- Drives the hollow input shaft of a robot's base joint by toothed belt, 1.57 times slower than the motor.
- Shaft: it hangs down, and its lower end face is the datum. Outside 44.95 mm, bore 35 mm, six M3 threads on a 40 mm circle, 7 mm deep.
- A cable tube, 33 mm outside, which turns only as slowly as the joint, runs right through the shaft and out below. The pulley must not touch it.
- Belt: HTD 5M, 12 mm wide, centred on the level of the datum. The motor's pulley has 28 teeth and a flange below the belt only.
- Room: from 13 mm below the datum to 15 mm above it.
- Load: 7 N·m at peak, up to 3,800 rpm, both ways.
- 400 a year, in a closed, dry housing.

28 teeth times 1.57 gives 44, and an outside of 68.9 mm. That is large enough for the pulley to go over the shaft's end like a cap, with the belt pulling right at the level of that end.

The upper bore is 44.98 mm and takes 8.5 mm of the shaft, which centres the pulley. A web 3.8 mm thick lies against the end face, with six M3 screws through it. A key would have cut into a shaft wall of only 5 mm, and the screws have little to do: 7 / 0.020 / 6 = 58 N each. Their heads lie in a recess 3.2 mm deep.

The web's hole is 34.4 mm, so the cable tube has 0.7 mm all round.

The teeth are 14 mm wide for the 12 mm belt. The only flange is on top, as the motor's pulley guards the other edge. I turn the blank from 7075, mill the teeth and hard-anodise them against wear.

CAD program (CadQuery, mm):

```python
"""J1 input pulley. z points up; z = 0 is the pulley's lower face, 7 mm below the shaft's end face."""

import math
import cadquery as cq

FIT = 0.03
LEAD_IN = 0.5
TRACK = 0.05
CLEAR = {3: 3.4}

# A pulley for an HTD 5M belt. Its teeth run from z = 0 to width; the flange lies over them.
teeth, pitch = 44, 5
pitch_d = teeth * pitch / math.pi
outside = round(pitch_d - 1.14, 2)
width = 14
flange = 1.5
flange_d = round(outside + 5)
groove = (2.16, 1.6, 0.48, 6)  # depth, bottom radius, tip radius, flare of a flank


def polar(r, degrees):
    return r * math.cos(math.radians(degrees)), r * math.sin(math.radians(degrees))


MOTOR_SHOULDER = 10
R1_SHAFT = 45
J1_MOTOR_FACE = 135
J1_SHAFT_BORE, J1_SHAFT_SCREWS, J1_SHAFT_END = 35, (6, 40, 3), 153.5

J1_PULLEY_AT = J1_MOTOR_FACE + MOTOR_SHOULDER + flange
WEB1 = (3.2, J1_SHAFT_END - J1_PULLEY_AT)
BORE1 = (R1_SHAFT - TRACK) / 2 + FIT / 2


def toothed():
    """The pulley's outline: for each groove a rounded tip, the bottom and the next tip, with flared flanks between them."""
    depth, bottom, tip, flare = groove
    centre, flank = cq.Vector(outside / 2 - depth + bottom, 0), cq.Vector(*polar(1, flare))
    foot = centre + cq.Vector(*polar(bottom + tip, flare + 90))
    along = foot.dot(flank)
    corner = foot + flank * (math.sqrt(along ** 2 + (outside / 2 - tip) ** 2 - foot.Length ** 2) - along)

    # half a groove, from its bottom to the land of the tooth
    land = 180 / teeth
    half = [centre + cq.Vector(*polar(bottom, flare + 90))]
    half += [corner + cq.Vector(*polar(tip, a)) for a in (flare - 90, (flare - 90 + land) / 2, land)]
    half = [(v.Length, math.degrees(math.atan2(v.y, v.x))) for v in half]
    whole = [(r, -a) for r, a in reversed(half)] + [(centre.x - bottom, 0)] + half

    outline = cq.Workplane("XY")
    for k in range(teeth):
        pts = [polar(r, a + 360 * k / teeth) for r, a in whole]
        outline = outline.lineTo(*pts[0]) if k else outline.moveTo(*pts[0])
        outline = (
            outline.threePointArc(pts[1], pts[2])
            .lineTo(*pts[3])
            .threePointArc(pts[4], pts[5])
            .lineTo(*pts[6])
            .threePointArc(pts[7], pts[8])
        )
    return outline.close()


# teeth and flange
part = toothed().extrude(width).union(
    cq.Workplane("XY", origin=(0, 0, width)).circle(flange_d / 2).extrude(flange)
)

# the bore, with a web between its two ends
part = (
    part.faces("<Z").workplane().hole(2 * 24, WEB1[0])
    .faces(">Z").workplane().hole(2 * BORE1, width + flange - WEB1[1])
    .faces(">Z").workplane().hole(J1_SHAFT_BORE - 2 * 0.3)
    .faces(">Z").edges(cq.selectors.RadiusNthSelector(0)).chamfer(LEAD_IN)
)

# screw holes
count, circle, thread = J1_SHAFT_SCREWS
result = (
    part.faces(">Z").workplane()
    .polarArray(circle / 2, 180 / count, 360, count)
    .hole(CLEAR[thread])
)
```
